Each track motor of a small toy tank drives its gear train through a worm. Measured from the middle of the worm along the motor's shaft:

- The shaft is 1.0 mm, knurled, and ends at 2.7 mm. The motor's bulkhead is 3.3 mm away on the other side.
- The mating wheel is acetal with 20 straight teeth, module 0.4, 20° pressure angle, 2 mm wide. Its axis is square to the shaft and 5.65 mm from it, its pitch radius 4.0 mm.
- One turn of the shaft moves the wheel by one tooth.
- It turns at 11,000 rpm, greased, in both directions.
- At most 10.4 mN m acts on the wheel.
- With the motor off, the wheel must not drive the worm back.
- 200,000 a year.

One tooth a turn means a single start with a lead of π × 0.4 = 1.26 mm. The pitch diameter is 3.2 mm, so the lead angle is 7.1°, and the worm holds as long as friction stays above about 0.12. It also leaves 0.6 mm of plastic between the thread's root and the bore.

The wheel's teeth are straight and so stand askew in the thread. The thread is therefore 0.1 mm thinner than standard, and the wheel sits 0.05 mm further out than its pitch radius, so that the teeth do not bind.

At 5.4 mm long the worm ends flush with the shaft, and stays 0.6 mm from the bulkhead. The bore is 0.98 mm for a press on the knurl, with a lead-in at the motor's end.

It is injection moulded in nylon, because nylon on acetal wears less than acetal on itself. The load is small: 10.4 mN m at 4 mm is 2.6 N.

CAD program (FreeCAD, mm):

```python
"""Worm."""

import math
import FreeCAD as App
import Part
from FreeCAD import Vector

MODULE = 0.4
PRESSURE = 20
WORM_D = 3.2
WORM_L = 5.4
WORM_BORE = 0.98
WORM_THINNING = 0.1


def polygon(points):
    return Part.Face(Part.Wire(Part.makePolygon(points + points[:1])))


def helix(r, z):
    """One turn of the thread, from (r, 0, z)."""
    steps = 72
    points = []
    for i in range(steps + 1):
        a = 2 * math.pi * i / steps
        points.append(Vector(r * math.cos(a), r * math.sin(a), z + lead * i / steps))
    along = Vector(0, r, lead / (2 * math.pi))
    curve = Part.BSplineCurve()
    curve.interpolate(Points=points, InitialTangent=along, FinalTangent=along)
    return curve.toShape()


def worm_bore(length):
    """With its lead-in at the motor's end."""
    start = Vector(0, 0, -WORM_L / 2)
    mouth = (WORM_BORE + 0.35) / 2
    lead_in = Part.makeCone(mouth, mouth - 0.3 * math.tan(math.radians(30)), 0.3, start)
    return Part.makeCylinder(WORM_BORE / 2, length, start).fuse(lead_in).removeSplitter().Solids[0]


pitch_d = WORM_D
thinning = WORM_THINNING

lead, outer, root = math.pi * MODULE, pitch_d / 2 + MODULE, pitch_d / 2 - 1.25 * MODULE
gap = lambda r: lead / 4 + thinning / 2 + (r - pitch_d / 2) * math.tan(math.radians(PRESSURE))
corners = [(root, -gap(root)), (outer + 0.1, -gap(outer + 0.1)), (outer + 0.1, gap(outer + 0.1)), (root, gap(root))]
section = polygon([Vector(r, 0, z) for r, z in corners])
edges = [helix(r, z) for r, z in corners]
turn = [Part.makeRuledSurface(edges[i], edges[(i + 1) % 4]) for i in range(4)]

faces = [section.translated(Vector(0, 0, -3 * lead)), section.translated(Vector(0, 0, 3 * lead))]
for k in range(-3, 3):
    faces += [face.translated(Vector(0, 0, k * lead)) for face in turn]
skin = Part.makeCompound(faces)
skin.sewShape()
groove = Part.makeSolid(skin.Shells[0])
if groove.Volume < 0:
    groove.reverse()

worm = Part.makeCylinder(outer, WORM_L, Vector(0, 0, -WORM_L / 2))
worm.rotate(Vector(0, 0, 0), Vector(0, 0, 1), 45)
worm = worm.cut(groove)
worm = worm.cut(worm_bore(WORM_L))

result = worm
Part.show(result)
```
